- Anchors the screw that pulls a track drive's mounting plate towards its rack, to set the gear mesh.
- Datum: the deck's top face and the drive's axis.
- The plate, 24 mm thick, lies on the deck. Its front edge is 80 mm ahead of the axis, with an M8 thread in its middle, 12 mm above the deck and 17 mm deep.
- An M8 × 50 screw with a cap head runs from the block into that thread.
- A sheet housing's front face stands 85 mm ahead of the axis. The screw passes it through a slot 14 mm wide, open at the deck and 19 mm high. The block stays outside it, so the mesh can be set with the housing on.
- The deck has two M8 threads, 106 mm ahead of the axis and 23 mm either side.
- Load: up to 2.3 kN, if the gears' separating force reaches the screw.
- Made 120 times a year.

The screw pulls midway between two fixings 46 mm apart, so this is a small beam: 2,300 × 46 / 4 = 26 N m. I mill it from C45 bar, 70 × 20 × 25 mm. At the screw's hole 16 mm of height is left, which gives about 25 MPa, so the block hardly moves while the mesh is set.

The 20 mm depth also suits the screw. With 16 mm between block and plate, an M8 × 50 still has 14 mm in the thread. The block's rear face stands 11 mm clear of the housing.

All three holes are plain and 9 mm. The adjusting hole is 12 mm above the deck, so the pull is level and does not lift the plate.

The model, in OpenSCAD:

```openscad
// Adjusting block. z = 0 is the deck's top face; x = y = 0 is midway between the deck's two threads, 106 mm ahead of the drive's axis; -y points ahead.

$fn = 96;
eps = 0.01;

PLATE_T = 24;
ADJUSTER = [70, 20, 25];
ADJUSTER_HOLE_D = 9;
ADJUSTER_HOLE_X = 23;
ADJUSTER_SCREW_HOLE_D = 9;

module adjuster_holes() {
    for (x = [-ADJUSTER_HOLE_X, ADJUSTER_HOLE_X])
        translate([x, 0, -eps])
            cylinder(d = ADJUSTER_HOLE_D, h = ADJUSTER[2] + 2 * eps);
}

module adjuster_screw_hole() {
    translate([0, 0, PLATE_T / 2])
        rotate([90, 0, 0])
            cylinder(d = ADJUSTER_SCREW_HOLE_D, h = ADJUSTER[1] + 2 * eps, center = true);
}

difference() {
    translate([-ADJUSTER[0] / 2, -ADJUSTER[1] / 2, 0])
        cube(ADJUSTER);
    adjuster_holes();
    adjuster_screw_hole();
}
```
